- The pushing front of a 500 g mini sumo robot: it meets opponents low down and shields the tracks behind it.
- Datum: floor level under the front axle, in the robot's middle; x rearward, z up, in mm.
- It mounts on a circuit board whose top is at z 27.7 and whose front edge is at x -15.5. Two #2-56 screws (2.18 across) come from above at x -9, 25 to either side.
- The tracks behind it turn about z 19.5 with a radius of 19.5, out to 49 on either side. A sensor board reaches forward to x -21.8 at z 4.7 to 6.3.
- Class rules: nothing ahead of x -32.5, nothing wider than 100.
- It must pass over 1 mm tape joints.
- Load: 5 N rearward anywhere along the lower edge, without lasting bend.
- Knocks and scratches are normal. 4,000 a year.

A single sheet can be both plate and bracket. The blade is laser-cut from 0.91 mm stainless steel 304, which needs no coating when scratched, and takes two bends.

It is 98 mm wide and leans back 22°. The foot lies at x -31.4, 1.1 mm inside the limit, and clears the floor by 1.7 mm. The top edge, at z 43, covers the tracks, and the plate passes them with a gap of 2.2 mm.

The two tabs are cut out of the plate's upper part, in notches 9.5 mm wide, so they use no extra sheet. Each is 7.7 mm wide with a 2.4 mm screw hole. A neck of 4.8 mm keeps the bend in its place.

The necks decide the steel. With 5 N on a lower corner, the nearer one carries 1.48 x 5 N x 26 mm / 0.66 mm³ = 290 MPa. Soft 304 would yield, so the sheet is quarter-hard, at 515 MPa. After a harder knock the tabs can be bent back by hand.

The part in build123d (millimetres):

```python
"""Blade, in its own axes: x to the robot's right, y up the plate from the start of the bends, z rearward from its front face.

FRONT_SCREWS and BLADE_BEND_X are places in the robot, from the brief's datum.
"""

from build123d import *

FRONT_SCREWS = [(-9, -25), (-9, 25)]
SCREW_HOLE_D = 2.4
BLADE_T, BLADE_W = 0.91, 98
BLADE_BELOW, BLADE_ABOVE = 27.4, 17
BLADE_LEAN = 22
BLADE_TOP_R, BLADE_FOOT_R = 2, 0.5
BEND_R = 1
BLADE_BEND_X = -19.4
NOTCH_W, NOTCH_RELIEF, NOTCH_R = 9.5, 0.5, 1.2
BLADE_TAB_W, BLADE_NECK_W, BLADE_NECK_L, BLADE_TAB_R = 7.7, 4.8, 0.6, 1.5
BLADE_HOLE = FRONT_SCREWS[0][0] - BLADE_BEND_X
BLADE_TAB_L = BLADE_HOLE + 3.2


def span(x0, x1, y0, y1):
    """A rectangle between its edges."""
    return Face.make_rect(abs(x1 - x0), abs(y1 - y0), Plane(((x0 + x1) / 2, (y0 + y1) / 2, 0)))


def blade_plate():
    """The blade's face."""
    with BuildSketch() as plate:
        add(span(-BLADE_W / 2, BLADE_W / 2, -BLADE_BELOW, BLADE_ABOVE))
        fillet(plate.vertices().group_by(Axis.Y)[-1], BLADE_TOP_R)
        fillet(plate.vertices().group_by(Axis.Y)[0], BLADE_FOOT_R)
        for _, x in FRONT_SCREWS:
            add(span(x - NOTCH_W / 2, x + NOTCH_W / 2, -NOTCH_RELIEF, 2 * BLADE_ABOVE), mode=Mode.SUBTRACT)
            add(span(x - BLADE_NECK_W / 2, x + BLADE_NECK_W / 2, -NOTCH_RELIEF, 0))
        fillet([v for v in plate.vertices().group_by(Axis.Y)[-1] if abs(v.X) < BLADE_W / 2 - 2 * BLADE_TOP_R], NOTCH_R)
        fillet([v for v in plate.vertices() if abs(v.Y + NOTCH_RELIEF) < 0.01], 0.45)
    return plate.sketch


def blade_tab():
    """One tab from the end of its bend; the neck keeps the bend in its place."""
    with BuildSketch() as tab:
        add(span(-BLADE_TAB_W / 2, BLADE_TAB_W / 2, BLADE_NECK_L, BLADE_TAB_L))
        fillet(tab.vertices().group_by(Axis.Y)[-1], BLADE_TAB_R)
        fillet(tab.vertices().group_by(Axis.Y)[0], 0.45)
        add(span(-BLADE_NECK_W / 2, BLADE_NECK_W / 2, 0, BLADE_NECK_L))
        fillet([v for v in tab.vertices() if abs(v.Y - BLADE_NECK_L) < 0.01 and abs(v.X) < BLADE_NECK_W / 2 + 0.01], 0.45)
        with Locations((0, BLADE_HOLE)):
            Circle(SCREW_HOLE_D / 2, mode=Mode.SUBTRACT)
    return tab.sketch


plate, tab, bend = blade_plate(), blade_tab(), Axis((0, 0, BLADE_T + BEND_R), (1, 0, 0))
with BuildPart() as blade:
    extrude(plate, amount=BLADE_T, dir=(0, 0, 1))
    for _, x in FRONT_SCREWS:
        with BuildSketch(Plane.XZ):
            add(span(x - BLADE_NECK_W / 2, x + BLADE_NECK_W / 2, 0, BLADE_T))
        revolve(axis=bend, revolution_arc=90 - BLADE_LEAN)
        extrude((Pos(x, 0) * tab).rotate(bend, 90 - BLADE_LEAN), amount=BLADE_T, dir=Vector(0, 0, 1).rotate(Axis.X, 90 - BLADE_LEAN))

result = blade.part
```
